When a small two-wheeled robot pushes hard, its nose lifts. This skid must catch it before it tips over backward. Sizes are in mm, with y rearward and z up from the underside of the robot's plate.

- Seat: a recess in the plate, 8.3 wide, 22.3 long and 1 deep, centred on y 59.5.
- Two 2 mm thread-forming screws come down through the plate at y 52 and 67, and reach 4.5 beyond the recess's floor.
- Servos on both sides leave 20 between them.
- The axle is at y 61, z −4.6, and 22 above the floor. The robot stands 3.8° nose-up.
- Standing, the skid clears the floor by 1 to 2. It stays ahead of the tyres' rear, 22 behind the axle.
- Worst load: 20 N upward at its end, from a drop.
- Ten a year, used indoors.

The skid has to reach well behind the axle yet stay inside the tyres. Its tip is centred at y 80.5, 19.5 mm behind the axle, and clears the floor by 1.5 mm. It lands after about 5° of further tilt. The tip is rounded to 3 mm radius, so it slides.

A leg at about 45° joins the tip to the foot and thickens from 6 to 10 mm toward its root. Under 20 N the root sees 20 × 16 / (8 × 10²/6) = 2.4 MPa, which is low for PLA. The part is filament-printed on its side, so the layers run along the leg and bending doesn't pull them apart.

The foot is 8 × 22 × 6 mm and fits up into the recess, which locates it. Its 1.6 mm pilot holes, countersunk 0.3 mm, give each screw about 4.2 mm of thread. The drop load levers on the foot's rear edge and pulls the front screw with at most 20 × 10 / 18.5 = 11 N.

CAD program (CadQuery, mm):

```python
"""Tail."""

import math
import cadquery as cq

SIDES = (-1, 1)
SEAT_DEPTH = 1.5
BOLT_LEAD_IN = 0.3
FORMER_PILOT = 1.6
FORMER_HOLE = 2.2
SERVO_W = 12.2
AXLE_Y, AXLE_Z = 61, SEAT_DEPTH - SERVO_W / 2
TYRE_D = 44
CASTOR_Y = 16
CASTOR_H = 20
CASTOR_BALL = 15
CASTOR_CENTRE = CASTOR_BALL / 2 - CASTOR_H
NUT_H = 2.4
SPACER_NUTS = 4
CASTOR_Z = -SPACER_NUTS * NUT_H
BALL_AHEAD, BALL_BELOW = AXLE_Y - CASTOR_Y, AXLE_Z - CASTOR_Z - CASTOR_CENTRE
PITCH = math.degrees(math.atan2(BALL_BELOW, BALL_AHEAD) - math.asin((TYRE_D - CASTOR_BALL) / 2 / math.hypot(BALL_AHEAD, BALL_BELOW)))
TAIL_W, TAIL_FOOT_Y, TAIL_FOOT_L, TAIL_FOOT_H = 8, 59.5, 22, 6
TAIL_SEAT = 1
TAIL_SCREW_PITCH = 15
TAIL_ROOT_Y, TAIL_ROOT_R, TAIL_TIP_Y, TAIL_TIP_R, TAIL_CLEAR = 64.5, 5, 80.5, 3, 1.5
TAIL_TIP_Z = AXLE_Z + (TAIL_CLEAR + TAIL_TIP_R - TYRE_D / 2 + (TAIL_TIP_Y - AXLE_Y) * math.sin(math.radians(PITCH))) / math.cos(math.radians(PITCH))
TAIL_SCREWS = [(0, TAIL_FOOT_Y + side * TAIL_SCREW_PITCH / 2) for side in SIDES]

TAIL_ROOT_Z = TAIL_SEAT - TAIL_FOOT_H
RUN, RISE = TAIL_TIP_Y - TAIL_ROOT_Y, TAIL_TIP_Z - TAIL_ROOT_Z
AXIS = math.atan2(RISE, RUN)
TANGENT = math.acos((TAIL_ROOT_R - TAIL_TIP_R) / math.hypot(RUN, RISE))


def on_root(angle):
    """Point on the root circle, in the YZ plane."""
    return (TAIL_ROOT_Y + TAIL_ROOT_R * math.cos(angle), TAIL_ROOT_Z + TAIL_ROOT_R * math.sin(angle))


def on_tip(angle):
    """Point on the tip circle, in the YZ plane."""
    return (TAIL_TIP_Y + TAIL_TIP_R * math.cos(angle), TAIL_TIP_Z + TAIL_TIP_R * math.sin(angle))


foot = (
    cq.Workplane("YZ")
    .moveTo(TAIL_FOOT_Y, TAIL_SEAT - TAIL_FOOT_H / 2)
    .rect(TAIL_FOOT_L, TAIL_FOOT_H)
    .extrude(TAIL_W / 2, both=True)
)

tail = (
    cq.Workplane("YZ")
    .moveTo(*on_root(AXIS - TANGENT))
    .lineTo(*on_tip(AXIS - TANGENT))
    .threePointArc(on_tip(AXIS), on_tip(AXIS + TANGENT))
    .lineTo(*on_root(AXIS + TANGENT))
    .threePointArc(on_root(AXIS + math.pi), on_root(AXIS - TANGENT))
    .close()
    .extrude(TAIL_W / 2, both=True)
    .union(foot)
    .faces("<X or >X")
    .edges()
    .chamfer(BOLT_LEAD_IN)
    .copyWorkplane(cq.Workplane("XY", origin=(0, 0, TAIL_SEAT)))
    .pushPoints(TAIL_SCREWS)
    .cskHole(FORMER_PILOT, FORMER_HOLE, 90, depth=TAIL_FOOT_H)
)

result = tail
```
